Two rails on the back of a book stand's board carry the pivots of its folding frames. Each rail is 16 mm thick and made of two mirror-image halves, joined face to face; design one half, 4,000 a year.

Measure from the rail's bottom end and from the board. Spring pins of 5 mm cross both halves at 10 and 117 mm, 10.5 mm off the board. They hold arms 20 mm wide that swing 0.5 mm beside the rail. Two 3.5 mm screws come through the board at 18 and 88 mm, in the plane where the halves meet, and reach 18 mm into the rail. A frame forced by hand pulls the first pin off the board with 305 N. A crossbar of the other frame comes to rest on the rail's outer edge at 80 mm; folded, it lies across the rail's line from 154 mm on. The carton leaves 28 mm behind the board.

Birch plywood, 8 mm thick, is laser-cut to 148 × 21 mm, which ends 6 mm short of the folded crossbar. A height of 21 mm leaves almost 3 mm of wood over the screw tips and a flat edge for the crossbar to land on. The two corners away from the board have 10 mm radius, like the ends of the 20 mm arms.

The pin holes are 5.0 mm and drilled with the other half clamped on, because a laser-cut hole is no fit for a spring pin and the two must line up. The screw pilots, 2.5 mm wide and 16 mm deep, are drilled in the same clamping, so each half gets half of every pilot. The lower screw lies only 8 mm from the loaded pin, which keeps the lever on it short. Two 1 mm holes, at 24 and 133 mm, guide nails that line up the halves while the glue sets.

The model, in CadQuery:

```python
"""Rail layer."""

import cadquery as cq

PLY = 8  # set to each batch as measured: the seam and the screw pilots follow it
ARM_W = 20
PIN_D = 5
RAIL_L, RAIL_H = 148, 21
PIVOT_H = RAIL_H / 2
FOOT_PIVOT, PROP_PIVOT = 10, 117
NAIL_AT = (24, 133)
NAIL_PILOT = 1  # lines the layers up
SCREW_AT = (18, 88)  # the lower one close to the foot's pin, so that its open stop can't split the board
SCREW_PILOT, SCREW_PILOT_L, PILOT_POINT = 2.5, 16, 0.75  # in the middle of the rail, half in each layer
seam = -PLY / 2

layer = (
    cq.Workplane("XY")
    .box(RAIL_L, RAIL_H, PLY, centered=(False, False, True))
    .edges("|Z and >Y")
    .fillet(ARM_W / 2)
    .faces(">Z")
    .workplane(origin=(0, 0, 0))
    .pushPoints([(FOOT_PIVOT, PIVOT_H), (PROP_PIVOT, PIVOT_H)])
    .hole(PIN_D)
    .faces(">Z")
    .workplane(origin=(0, 0, 0))
    .pushPoints([(at, PIVOT_H) for at in NAIL_AT])
    .hole(NAIL_PILOT)
)

screw_pilot = (
    cq.Workplane("XY", origin=(0, 0, seam))
    .polyline(
        [
            (0, 0),
            (SCREW_PILOT / 2, 0),
            (SCREW_PILOT / 2, SCREW_PILOT_L),
            (0, SCREW_PILOT_L + PILOT_POINT),
        ]
    )
    .close()
    .revolve(360, (0, 0), (0, 1))
)
for at in SCREW_AT:
    layer = layer.cut(screw_pilot.translate((at, 0, 0)))

result = layer
```
